A pipe wrench grips between a moving hook and this fixed jaw, which takes the bite and must be replaceable when its teeth are worn. Its datum is the corner between a flat machined seat and a 2 mm high step square to it: the body has a slot 8 mm wide in the seat, with a round floor of 25 mm radius centred 24.5 mm from the step and 9 mm above the seat, and a 6 mm cross pin 25.5 mm from the step and 7.5 mm below the seat; the hook's teeth close to 11.5 mm above the seat at the step end and lean 4° away from there. Pipe of 26.9 mm or more presses it with up to 27 kN on to the seat and 10 kN toward the step, in mud and rain, and 30,000 are needed a year.

The load goes straight into seat and step, so the jaw is a solid block, 38 mm long, 20 mm wide and 11.5 mm high. With the slot taken out, the seat sees 27 kN on about 466 mm², or 58 MPa.

A 7 mm lug hangs in the 8 mm slot. Its round edge has a 23.5 mm radius, 1.5 mm clear of the floor, so the lug can't hold the block off its seat. The pin's hole is 6.5 mm for the same reason: the pin retains the jaw and carries none of the bite.

Nine teeth at 4 mm pitch have their steep flanks away from the step, so the pipe's drag pushes the jaw against it. They are straight across, and one cutter can pass through them.

It is drop forged in 42CrMo4, milled on the fitting faces and toughened. Only the teeth are induction hardened, which leaves the lug tough.

The model, in OpenSCAD:

```openscad
// Heel jaw: its origin is the corner between seat (x = 0) and step (y = 0); above the seat is -x, away from the step -y.

$fn = 96;

HEEL_L = 38;
HEEL_W = 20;
HEEL_H = 11.5;
PIN_AT = [7.5, -25.5];
LUG_W = 7;
LUG_L = 31;
LUG_ROOT = 0.5;
LUG_R = 23.5;
SLOT_AT = [-9, -24.5];
LUG_HOLE = 6.5;  // clear of the pin, so that the jaw beds on its seat and step
TOOTH_PITCH = 4;
TOOTH_LAND = 0.4;
TOOTH_ROOT = 0.5;
TOOTH_LEAN = 40;
HEEL_TEETH = 9;
HEEL_ROW = [-HEEL_H, TOOTH_LAND / 2 - HEEL_L];
FORGE_DRAFT = 7;

// The root corners of a row of teeth whose tips lie on x = 0, from a tip at y = 0 toward +y.
function tooth_roots(count) =
    let (gap = TOOTH_PITCH - TOOTH_LAND)
    [for (k = [0 : count - 1]) [
        gap * sin(TOOTH_LEAN) * cos(TOOTH_LEAN),
        TOOTH_LAND / 2 + gap * pow(cos(TOOTH_LEAN), 2) + k * TOOTH_PITCH
    ]];

// The corners of square gaps that lean, so that each tooth has its steep flank toward -y.
function tooth_gaps(count) =
    let (roots = tooth_roots(count))
    [for (k = [0 : count - 1]) each [
        [0, k * TOOTH_PITCH + TOOTH_LAND / 2],
        roots[k],
        [0, (k + 1) * TOOTH_PITCH - TOOTH_LAND / 2]
    ]];

// Rounds the inner corners of a profile and keeps its outer ones sharp.
module fillet_inner(r) {
    offset(r = -r) offset(delta = r) children();
}

// A disc that narrows from its middle plane toward both faces.
module drafted_disc(r, h) {
    r_face = r - h / 2 * tan(FORGE_DRAFT);
    rotate_extrude($fn = 288)
        polygon([[0, -h / 2], [r_face, -h / 2], [r, 0], [r_face, h / 2], [0, h / 2]]);
}

module lug() {
    foot = 1;  // depth of the lug's foot inside the block
    intersection() {
        translate(SLOT_AT) drafted_disc(LUG_R, HEEL_W);
        translate([0, LUG_L - HEEL_L, 0])
            rotate([90, 0, 0])
                linear_extrude(LUG_L)
                    fillet_inner(LUG_ROOT) {
                        translate([-foot, -LUG_W / 2]) square([foot + LUG_R, LUG_W]);
                        translate([-foot, -LUG_W]) square([foot, 2 * LUG_W]);
                    }
    }
}

module toothed_block() {
    row = [for (p = tooth_gaps(HEEL_TEETH)) HEEL_ROW + p];
    linear_extrude(HEEL_W, center = true)
        fillet_inner(TOOTH_ROOT)
            polygon([[0, 0], [0, -HEEL_L], [-HEEL_H, -HEEL_L], each row, [-HEEL_H, 0]]);
}

module heel() {
    difference() {
        union() {
            toothed_block();
            lug();
        }
        translate(PIN_AT) cylinder(d = LUG_HOLE, h = HEEL_W, center = true);
    }
}

heel();
```
